This beam joins a drone's two side beams at the nose and carries both folding front arms. 20,000 a year, and as many for the tail with other drillings.

Origin at its centre: x forward, y across, z along the fold axes, which lean back 6°.
- Arms: 10 mm hinge pins at (-14.4, ±218.7), latch pins at (56.6, ±177.7). Each arm abuts a plane through (25, ±211), facing 60° outward from x. Its fork is 66 mm inside, 80 outside, with two 1.5 mm washers. Lift is 470 N at 750 mm; the latch pulls 2.1 kN.
- Side beams: inner webs at y = ±170, M6 at (x, z) = (-42.5, -12.6), (-44.1, 16.6), (-88.4, 1.4), (-105.7, 6.7). A 22 x 44 mm weighing beam crosses between them, centred at (x, z) = (-78.5, 40.7) and leaning forward 17°.
- Legs below: M5 at (8, ±141), (20, ±194).
- Circuit board, 100 x 160 mm: M4 at (-2, ±58), (76, ±58).
- Covers: M4 above at (-12.5, ±128), below at (0, ±84), (62, ±30).

Cables come through the rear wall, in 20 mm holes at (y, z) = (±145, -8) and 15 mm holes at (±150, 17), are tied at (25, ±116) and enter the arms; rain gets in. A 6.5 mm sensor in each abutting face, at (44.9, ±199.5, 21), feels whether the arm is home.

Lift bends each hinge by 470 x 0.75 = 353 N m. Across fork lugs 73 mm apart that is 4.8 kN, so the hinge, latch and side-beam joint belong in one piece. I die-cast it in A380; nose and tail share the die and differ in their drilling.

The beam is an open tray 64 mm high with a 3.5 mm floor, which holds the board and draws from the die. The ramps in which the front wall runs out start at y = ±70, which clears the board's edges at y = ±80 by 1.2 mm. From y = ±66 they would stand 0.4 mm too high there, and the board couldn't lie flat. Tongues up to 6.6 mm thick run back along the side beams for the M6 screws. A bulkhead closes each end into a triangle, which carries the arm's twist to the tongue. The metal is solid behind the corner where the arm bears.

I mill the abutting faces with their cable windows, the side-beam seats, a 7 mm slot for each latch screw, and hinge faces 62.9 mm apart, which leave 0.1 mm of play with the washers. Pin holes are reamed. Since the beam leans back, four 5 mm drains sit on its rear side.

The part in FreeCAD (millimetres):

```python
"""Front cross beam."""

import math
import FreeCAD as App
import Part
from FreeCAD import Vector


def tan(a):
    return math.tan(math.radians(a))


SIDES = (1, -1)
X = Vector(1, 0, 0)
Y = Vector(0, 1, 0)
Z = Vector(0, 0, 1)
NX, NZ = Vector(-1, 0, 0), Vector(0, 0, -1)
FLIP = App.Placement(Vector(), App.Rotation(X, 180))
PITCH = {3: 0.5, 4: 0.7, 5: 0.8, 6: 1, 8: 1.25}
FRAME_Z, FRAME_TILT = 524, 11
FRAME = App.Placement(Vector(0, 0, FRAME_Z), App.Rotation(Y, -FRAME_TILT))
SIDE_Y = 170
HINGE_TILT = 6
BEAM = App.Placement(FRAME.multVec(Vector(-305, 0, 0)), App.Rotation(Y, HINGE_TILT) * App.Rotation(Z, 180))
BEAM_HALF, BEAM_X, BEAM_FLOOR = 32, 25, -28.5
HINGE_HALF = 31.45
HINGE_FACE = 26
TONGUE_END, TONGUE_T, SHELF_END, SHELF_Y, SHELF_TOP = -116, 6.6, -99, 127, -26.5
TONGUE_SCREWS = [(-268, -24.5), (-258, 3), (-220, -24.5), (-202, -24.5)]
FRAME_SLEEVE = (12, 6.4)
BOARD_Z = -21
BOARD_SCREWS = [(x, s * 58) for x in (-2, 76) for s in SIDES]
BELLY_SCREWS = [(x, s * y) for x, y in ((0, 84), (62, 30)) for s in SIDES]
WING_SCREWS = [(-12.5, s * 128) for s in SIDES]
TRUNK_HOLE, SENSOR_HOLE, TIE_Y, TIE_Z = (145, -8), (150, 17), 116, (12, 26)
FRONT_DRAINS, DRAIN_D = [(-10, 116), (-12, 178)], 5  # on the low side of the front beam's tray and of its open hinge pockets
ARM_ANGLE = 60
SEAT = App.Placement(Vector(25, 211, 0), App.Rotation(Z, ARM_ANGLE))
HINGE, LATCH, PIN_D = (-13, 38), (-13, -44), 10
WINDOW_D, WINDOW_Y, SENSOR_D, SENSOR_AT = 44, 1, 6.5, (-23, 21)
BULKHEAD_PORT, BULKHEAD_PORT_D = (-7, 4), 24
SLOT_AT, SLOT_D, SLOT_W = (9, -36), 50, 7
LEG_SCREWS = [(8, 141), (20, 194)]


def both_sides(half):
    """A counter-clockwise outline from its half on +y."""
    return [*half, *((x, -y) for x, y in half[::-1])]


def oblong(x0, x1, y0, y1):
    return [(x0, y0), (x1, y0), (x1, y1), (x0, y1)]


def outline(corners, z, radius=0, inset=0):
    """A wire at height z: a polygon with round corners, moved in by inset."""
    if sum(a[0] * b[1] - b[0] * a[1] for a, b in zip(corners, corners[1:] + corners[:1])) < 0:
        corners = corners[::-1]
    points = [Vector(x, y, z) for x, y in corners]
    rounds = []
    for a, b, c in zip(points[-1:] + points[:-1], points, points[1:] + points[:1]):
        p, q = (b - a).normalize(), (c - b).normalize()
        at = b + Z.cross(p + q) * (inset / (1 + p.dot(q)))
        if radius:
            r = radius - math.copysign(1, p.cross(q).z) * inset
            half = p.getAngle(q) / 2
            reach = r * math.tan(half)
            middle = at + (q - p).normalize() * (r / math.cos(half) - r)
            rounds.append((at - p * reach, middle, at + q * reach))
        else:
            rounds.append((at, at, at))
    edges = []
    for (start, middle, end), following in zip(rounds, rounds[1:] + rounds[:1]):
        if radius:
            edges.append(Part.Arc(start, middle, end).toShape())
        edges.append(Part.LineSegment(end, following[0]).toShape())
    return Part.Wire(edges)


def prism(corners, z0, z1, draft=0, radius=0):
    """An outline drawn from z0 to z1, narrowing by its draft."""
    ends = [outline(corners, z, radius, abs(z - z0) * tan(draft)) for z in (z0, z1)]
    return Part.makeLoft(ends, True, True)


def peg(at, d, z0, z1, draft=0, seam=0):
    """A round of d at z0, narrowing toward z1 by its draft; its seam is turned by an angle."""
    base = Vector(at[0], at[1], z0)
    along = Z if z1 > z0 else NZ
    high = abs(z1 - z0)
    if not draft:
        return Part.makeCylinder(d / 2, high, base, along)
    cone = Part.makeCone(d / 2, d / 2 - high * tan(draft), high, base, along)
    if seam:
        cone.rotate(base, Z, seam)
    return cone


def hole(at, along, d, depth):
    """A drill with its point."""
    return [Part.makeCylinder(d / 2, depth, at, along), Part.makeCone(d / 2, 0, 0.3 * d, at + along * depth, along)]


def tapped(at, along, size, length):
    drill = hole(at, along, round(size - PITCH[size] + 0.01, 1), length + 3 * PITCH[size])
    return drill + [Part.makeCylinder(size / 2, length, at, along)]


def reamed(at, d, depth):
    return Part.makeCylinder(d / 2, depth, at, NZ)


SEATS = {1: SEAT, -1: FLIP * SEAT}


def on_seat(x, y, s=1):
    at = SEAT.multVec(Vector(x, y, 0))
    return at.x, s * at.y


TONGUE_CUTTER, TONGUE_CUT_END = 20, -BEAM_X - 10.5
SEAT_OUTSIDE = [(-13, -48.5), (1.2, -44), (1.2, 34), (-13, 42)]
SENSOR_LAND = [(-25, -28), (-25, -18), (-35, -18), (-28, -28)]
SEAT_INSIDE = [(-23, -42.5), (-19, -35.3), (-12, -33.3), (-5.8, -38), (-5.8, 28)]  # solid behind the corner on which the arm bears


def cross_beam_casting():
    """An open tray with a hinge seat at each end; front and rear come from one die."""
    low, top = -BEAM_HALF, BEAM_HALF
    casting = prism(both_sides([(BEAM_X, 128), *(on_seat(*at) for at in SEAT_OUTSIDE), (-BEAM_X, 214)]), low, top, 0.6, 3)
    for s in SIDES:
        # the seams of the round bosses lie inside the walls
        casting = casting.fuse([peg(on_seat(*HINGE, s), 21, low, top, 0.6), peg(on_seat(*LATCH, s), 21, low, top, 0.6, 180)])
        tongue = [(TONGUE_END, -TONGUE_T), (-21, -TONGUE_T), (-21, -0.3), (-33, -0.3), (-37, 1.2), (TONGUE_END, 1.2)]
        notch = [(-66, 12), (-65.5, top + 1), (TONGUE_END - 5, top + 1), (TONGUE_END - 5, 18), (-86, 18)]  # clears the weighing beam
        notch = Part.makePolygon([Vector(x, -200, z) for x, z in notch + notch[:1]])
        notch = Part.Face(notch).extrude(Vector(0, 400, 0))
        casting = casting.fuse(prism([(x, s * (SIDE_Y + y)) for x, y in tongue], low, top, 0.6, 2.5).cut(notch))
        casting = casting.fuse(prism(oblong(SHELF_END, -21, s * SHELF_Y, s * 166), low, SHELF_TOP, 2, 2))  # shelf for the tail's legs, from the tongue to a gusset; the nose leaves it undrilled
        gusset = [outline(oblong(x, -21, s * (SHELF_Y + 2.8 - t), s * (SHELF_Y + 2.8 + t)), z)
                  for z, x, t in ((SHELF_TOP, SHELF_END + 3, 2.3), (-14, SHELF_END + 5, 2.1), (16, -28, 1.6))]
        casting = casting.fuse(Part.makeLoft(gusset, True, True))
    casting = casting.removeSplitter()
    casting = casting.cut(prism(both_sides([(60, 108), (20, 108), (20, 130), *(on_seat(*at) for at in SEAT_INSIDE), (-10.8, 193), (-17, 181), (-17, 134), (-20, 104)]), BEAM_FLOOR, top + 1, -0.7, 2))
    for s in SIDES:  # a bulkhead closes each end into a triangle, which takes the arm's twist to the tongue
        casting = casting.fuse(prism([(x, s * (SIDE_Y + y)) for x, y in ((-22, -6.4), (50, 2.6), (50, 7.6), (-22, -1.4))], BEAM_FLOOR, top, 0.6))
        casting = casting.fuse(prism([on_seat(*at, s) for at in SENSOR_LAND], BEAM_FLOOR, top, 0.6))  # squares the bulkhead to the drill of the sensor's lead
        casting = casting.cut(prism([(-21.3, s * 192), (-15, s * 192), (-11.5, s * 209), (-21.3, s * 209)], low, top, 0.55, 3.3))  # cores the hinge's buttress
    casting = casting.fuse(prism(both_sides([(86, 68), (46, 68), (22, 104), (0, 104)]), low, BEAM_FLOOR, 0.6, 8))  # shelf for the board
    casting = casting.removeSplitter()
    casting = casting.fuse(prism(both_sides([(28, 70), (24.4, 96), (24.4, 112), (20.6, 112), (20.6, 96), (17, 70)]), BEAM_FLOOR, -25, 3))
    for s in SIDES:  # the outer wall runs out in a ramp, which passes under the board's edge
        ramp = [outline(oblong(22.5 - t, 22.5 + t, s * y, s * 111), z) for z, t, y in ((BEAM_FLOOR, 2.2, 70), (-6, 1.9, 106))]
        casting = casting.fuse(Part.makeLoft(ramp, True, True))
    casting = casting.fuse([peg(at, 10, BEAM_FLOOR, BOARD_Z, 3) for at in BOARD_SCREWS])
    casting = casting.fuse([peg(at, 10, BEAM_FLOOR, -25.5, 3) for at in BELLY_SCREWS])
    for x, y in WING_SCREWS:
        casting = casting.fuse(prism(oblong(-22, x, y - 2, y + 2), BEAM_FLOOR, top, 0.6))
    casting = casting.fuse([peg(at, 8.6, BEAM_FLOOR, top, 0.6, 180) for at in WING_SCREWS])
    casting = casting.cut([peg(on_seat(*at, s), 9.4, top, low, 0.55) for s in SIDES for at in (HINGE, LATCH)])
    return casting.removeSplitter()


def tongue_bolts():
    spots = [(BEAM.inverse() * FRAME).multVec(Vector(u, 0, w)) for u, w in TONGUE_SCREWS]
    return [(at.x, at.z) for at in spots]


def cross_beam_holes():
    holes = []
    for x, y in BOARD_SCREWS:
        holes += tapped(Vector(x, y, BOARD_Z), NZ, 4, 13)
    for x, y in BELLY_SCREWS:
        holes += tapped(Vector(x, y, -BEAM_HALF), Z, 4, 8.5)
    for x, y in WING_SCREWS:
        holes += tapped(Vector(x, y, BEAM_HALF), NZ, 4, 10)
    for s, seat in SEATS.items():
        inward = seat.Rotation.multVec(NX)
        for at in (HINGE, LATCH):
            holes.append(reamed(Vector(*on_seat(*at, s), BEAM_HALF), PIN_D, 2 * BEAM_HALF + 4))
        for x, y in LEG_SCREWS:
            holes += hole(Vector(x, s * y, -BEAM_HALF), Z, 5.5, BEAM_FLOOR + BEAM_HALF + 2)
        for (y, z), d in ((TRUNK_HOLE, 20), (SENSOR_HOLE, 15)):
            holes += hole(Vector(-BEAM_X - 0.5, s * y, z), X, d, 10)
        for z in TIE_Z:
            holes += hole(Vector(BEAM_X, s * TIE_Y, z), NX, 4.5, 7)
        holes += hole(seat.multVec(Vector(0, SENSOR_AT[0], s * SENSOR_AT[1])), inward, SENSOR_D + 0.1, 44)
        holes += hole(seat.multVec(Vector(-8, BULKHEAD_PORT[0], s * BULKHEAD_PORT[1])), inward, BULKHEAD_PORT_D, 50)
        for x, z in tongue_bolts():
            holes += hole(Vector(x, s * SIDE_Y, z), Vector(0, -s, 0), FRAME_SLEEVE[1], 9)
        for x, y in FRONT_DRAINS:
            holes += hole(Vector(x, s * y, -BEAM_HALF), Z, DRAIN_D, BEAM_FLOOR + BEAM_HALF + 2)
    return holes


beam = cross_beam_casting()
for s, seat in SEATS.items():
    cuts = [
        Part.makeBox(10, 110, 80, Vector(0, -60, -40)),  # abutting face
        peg(SLOT_AT, SLOT_D, -SLOT_W / 2, SLOT_W / 2),  # the draw screw swings in this slot
        Part.makeCylinder(WINDOW_D / 2, 9, Vector(1, WINDOW_Y, 0), NX),  # cable window
    ]
    for up in SIDES:  # seats of the thrust washers
        cuts.append(peg(HINGE, HINGE_FACE, up * HINGE_HALF, up * 40))
    for tool in cuts:
        beam = beam.cut(tool.transformed(seat.toMatrix()))
    # seat of the side beam
    x0, x1 = TONGUE_END - 20, TONGUE_CUT_END
    y0, y1 = s * SIDE_Y, s * (SIDE_Y + TONGUE_CUTTER)
    a, b, c, d = [Vector(x, y, -40) for x, y in ((x0, y0), (x1, y0), (x1, y1), (x0, y1))]
    nose = Vector(x1 + TONGUE_CUTTER / 2, (y0 + y1) / 2, -40)
    slot = Part.Wire([
        Part.LineSegment(a, b).toShape(),
        Part.Arc(b, nose, c).toShape(),
        Part.LineSegment(c, d).toShape(),
        Part.LineSegment(d, a).toShape(),
    ])
    beam = beam.cut(Part.Face(slot).extrude(Vector(0, 0, 80)))
beam = beam.removeSplitter()
beam = beam.cut(cross_beam_holes())

result = beam.removeSplitter()
Part.show(result)
```
